Three corner boxes of a motion platform's base must be held at their distance from each other. Design the member that joins two of them.

- It runs level between two vertical box ends, 1,351 mm apart along its centreline.
- Each box end is turned 60° from square to that line, the two leaning opposite ways, so the outer side is the longer.
- Each end face is 180 mm wide and reaches from 12 to 112 mm above the floor. The joint must stay within it.
- The legs can push a corner outward with 16 kN, shared by the two members that meet there at 60°.
- Each box end has a 20 mm vent hole behind the joint.
- The base is welded, stress-relieved and painted. 90 a year.

The force is small: 16 / (2 × cos 30°) = 9.2 kN along the member. What sizes it is the joint, and the stiffness of the base while it is lifted and machined.

A closed square tube resists twist far better than an open section and needs only two saw cuts. Cut at 60°, a 90 mm tube shows a face of 90 / cos 60° = 180 mm, exactly the width of the box end. A 100 mm tube would stand 20 mm past it. In height, 90 mm fits the 100 available and leaves room for a weld along the top. The outer upright side has no such room: the tube ends there in a 30° tip, flush with the edge of the box end. Before welding, that tip is ground back 5 mm along the joint, and the step is filled with weld.

The wall is 5 mm, which takes fillet welds without burning through. Its section of about 1,640 mm² sees 6 MPa. The material is S235, like any plain welded frame. The long side measures 1,507 mm and the short one 1,195. The tube has no vent of its own. Its air passes through the box ends, so the boxes need an outlet until the base is stress-relieved.

The part in CadQuery (millimetres):

```python
"""Base beam. The origin is in the middle of the tube, 57 above the floor; x runs along it, z is up, and the longer, outer side faces -y."""

import math
import cadquery as cq

CORNER_R = 1000
CORNER_W = 450
CORNER_D = 180
BEAM, BEAM_WALL, BEAM_R, BEAM_MITRE = 90, 5, 10, 60  # EN 10219 square tube
COS30 = math.cos(math.radians(30))
BEAM_L = 2 * (CORNER_R - CORNER_D / 2) * COS30 - CORNER_W / 2
side = BEAM
wall = BEAM_WALL
radius = BEAM_R
length = BEAM_L
mitre = BEAM_MITRE

slant = side * math.tan(math.radians(mitre))
bore = (
    cq.Workplane("XY")
    .box(length + 2 * slant, side - 2 * wall, side - 2 * wall)
    .edges("|X")
    .fillet(radius - wall)
)
mitred = (
    cq.Workplane("XY")
    .polyline([
        (-length / 2 - slant, -side),
        (length / 2 + slant, -side),
        (length / 2 - slant, side),
        (-length / 2 + slant, side),
    ])
    .close()
    .extrude(side, both=True)
)
tube = (
    cq.Workplane("XY")
    .box(length + 2 * slant, side, side)
    .edges("|X")
    .fillet(radius)
    .cut(bore)
    .intersect(mitred)
)

result = tube
```
